- Four of these carry a mower's floating outer shell, and lean when it bumps into something.
- Datum: the centre of the lower pivot, with the post upright.
- Lower pivot: a spherical seat 12.24 mm across, split at the datum plane. Above it, the opening is 8 mm wide at the datum and widens by 6° a side.
- Upper pivot: a plastic ball centred at 72 mm. Its blind bore is 5.92 mm and ends 2.4 mm above that centre.
- A spring seat with a 6.2 mm bore slides on the post. The spring pushes it up with about 30 N, and its top face must stop at 45.5 mm.
- Lean: 6.4° any way.
- Pull: up to 150 N, when the shell is torn off upward.
- Damp, with some dirt. 80,000 a year.

The post is a ball stud. Heading forms the 12 mm ball from the wire in one piece with the shank, so the lower end has no joint to fail under the 150 N pull, and stainless 304 stays smooth in its seat.

The ball has 0.12 mm of play all round. It ends in a flat 5 mm below its centre.

A 6 mm shank fits the upper ball with a light press and still has room to lean in the 8 mm opening. It runs to 74.4 mm, the bottom of that ball's bore, and a 0.5 mm chamfer leads it in. A smooth tip wouldn't keep the ball on: with 0.08 mm of interference, an acetal ball grips with about 15 MPa over 98 mm², which at a friction of 0.2 holds 290 N when new, but creep leaves about a third of that, some 100 N against the 150 N pull. So five rings are rolled into the tip from 69 mm up, 0.9 mm apart, 6.1 mm across their crests and 5.9 mm between them. They bite into the bore, and their 45° backs take the missing 50 N: sunk in by only 0.02 mm, they bear it on 1.9 mm², and 26 MPa is less than half of what acetal yields at. The spring seat still slides over them, with 0.1 mm to spare.

A groove 0.75 mm wide at 45.5 mm takes an E-clip that stops the spring seat. It leaves 5 mm of core, the weakest section. The spring's 30 N on the clip adds to the pull there, and 180 N over 19.6 mm² is 9.2 MPa. Because both ends pivot, the only bending in the shank comes from the centring spring.

The model, in CadQuery:

```python
"""Shell post."""

import math

import cadquery as cq

PIN_GROOVE = 5
BALL_Z = (98, 170)
BALL_D = (12, 11)
POST_D = 6
SEAT_Z = 142
POST_L = BALL_Z[1] - BALL_Z[0]
POST_GROOVE = (SEAT_Z + 1.5 - BALL_Z[0], 0.75, PIN_GROOVE)  # height, width and diameter for an E-clip DIN 6799 5
POST_FLATS, POST_TIP = (5, 4.6), 2.4  # the balls end this far past their centres, and the stud in the upper one
RING_Z, RING_PITCH, RING_COUNT, RING_RISE = 69, 0.9, 5, 0.05  # rings rolled into the tip: they rise this far above the shank, and fall as far below it

# each ring has a steep back toward the lower ball, so that the upper one slides on but not off
rings = [(POST_D / 2 + s * RING_RISE, RING_Z + k * RING_PITCH + (s + 1) * RING_RISE) for k in range(RING_COUNT) for s in (-1, 1)]

ball_r = BALL_D[0] / 2
groove_z, groove_w, groove_d = POST_GROOVE

stick = (  # a ball stud
    cq.Workplane("XZ")
    .moveTo(0, -POST_FLATS[0])
    .lineTo(math.sqrt(ball_r**2 - POST_FLATS[0] ** 2), -POST_FLATS[0])
    .threePointArc((ball_r, 0), (POST_D / 2, math.sqrt(ball_r**2 - (POST_D / 2) ** 2)))
    .lineTo(POST_D / 2, groove_z)
    .lineTo(groove_d / 2, groove_z)
    .lineTo(groove_d / 2, groove_z + groove_w)
    .lineTo(POST_D / 2, groove_z + groove_w)
    .lineTo(POST_D / 2, RING_Z)
    .polyline(rings, includeCurrent=True)
    .lineTo(POST_D / 2, POST_L + POST_TIP - 0.5)
    .lineTo(POST_D / 2 - 0.5, POST_L + POST_TIP)
    .lineTo(0, POST_L + POST_TIP)
    .close()
    .revolve(360, (0, 0, 0), (0, 1, 0))
)

result = stick
```
